Turning the larger knob of a microscope stage must drive a brass rack sideways, and this part links the two. It turns on a fixed brass post of 5.96 mm and stands on a nylon washer, whose top is the zero for heights. The rack lies from 0.4 to 3.4 mm, its pitch line 5.05 mm from the axis, with normal module 0.5 and teeth for a 20° right-hand pinion. A cover with a 12 mm hole lies from 3.9 to 6.4 mm, and the part must lift out through it. The plastic knob's underside is at 7.4 mm; its bore is 8.0 mm and 7.5 mm long. A second nylon washer presses down with 25 N at 15.3 mm. A forced knob gives 1 N·m. Indoor use, 1,000 a year.

At 1 N·m the teeth carry 200 N, so pinion and sleeve are one piece of 42CrMo4, turned, hobbed and blackened. The pitch radius and module give 2 × 5.05 × cos 20°/0.5 = 19 teeth. The pinion is 3.5 mm high, covers the rack's full 3 mm, and is 11.1 mm across its tips, so it passes the 12 mm hole.

Above it, the neck is 8.8 mm in diameter, just under the 8.86 mm root, so the hob can run out over it. The neck ends at 7.4 mm in a shoulder against which the knob is pressed home.

The 8.04 mm spigot is knurled to bite into the plastic. It ends 0.4 mm above the knob's hub, so the washer bears on steel and the drag does not depend on the moulding. The 6.0 mm bore leaves 0.04 mm of play on the post.

CAD program (CadQuery, mm):

```python
"""X sleeve."""

import cadquery as cq
from math import acos, cos, hypot, pi, radians, sin, tan

MODULE, TEETH, HELIX, PRESSURE, BACKLASH = 0.5, 19, 20, 20, 0.03
PITCH_R = MODULE * TEETH / cos(radians(HELIX)) / 2
TIP_R, ROOT_R = PITCH_R + MODULE, PITCH_R - 1.25 * MODULE
FLANK = tan(radians(PRESSURE)) / cos(radians(HELIX))  # slope of a flank, square to the axis
RACK_PITCH = 2 * pi * PITCH_R / TEETH
LEAD = 2 * pi * PITCH_R / tan(radians(HELIX))
X_POCKET_Z = 19.6
POST_D = 6
PRESS = 0.04
PINION_H = 3.5
WASHER = (6.4, 12, 1)
SLEEVE_Z, SLEEVE_D, SLEEVE_NECK_D, SLEEVE_H = X_POCKET_Z + WASHER[2], 8, 8.8, 15.3
KNOB_Z = 28


def pinion():
    """Involute teeth; at z = 0 one points along +x."""
    base_r = PITCH_R / hypot(1, FLANK)
    radii = [base_r + (TIP_R - base_r) * (i / 4) ** 2 for i in range(5)]

    def unrolled(r):
        return tan(acos(base_r / r)) - acos(base_r / r)

    def point(r, side, tooth):
        half = (RACK_PITCH - 2 * BACKLASH) / 4 / PITCH_R + unrolled(PITCH_R) - unrolled(max(r, base_r))
        angle = side * half + tooth * 2 * pi / TEETH
        return r * cos(angle), r * sin(angle)

    teeth = cq.Workplane("XY").moveTo(*point(ROOT_R, -1, 0))
    for n in range(TEETH):
        teeth = (
            teeth.lineTo(*point(base_r, -1, n))
            .spline([point(r, -1, n) for r in radii[1:]], includeCurrent=True)
            .threePointArc(point(TIP_R, 0, n), point(TIP_R, 1, n))
            .spline([point(r, 1, n) for r in radii[-2::-1]], includeCurrent=True)
            .lineTo(*point(ROOT_R, 1, n))
            .threePointArc(point(ROOT_R, 0, n + 0.5), point(ROOT_R, -1, n + 1))
        )
    return teeth.close().twistExtrude(PINION_H, 360 * PINION_H / LEAD)


sleeve = (
    cq.Workplane("XY")
    .circle((SLEEVE_D + PRESS) / 2)
    .extrude(SLEEVE_H)  # drawn plain where a knurl bites into the knob
    .faces(">Z")
    .edges()
    .chamfer(0.2)
)
# the knob is pressed home on this shoulder
neck = cq.Workplane("XY").circle(SLEEVE_NECK_D / 2).extrude(KNOB_Z - SLEEVE_Z)

result = sleeve.union(neck).union(pinion()).faces(">Z").workplane(origin=(0, 0, 0)).hole(POST_D)
```
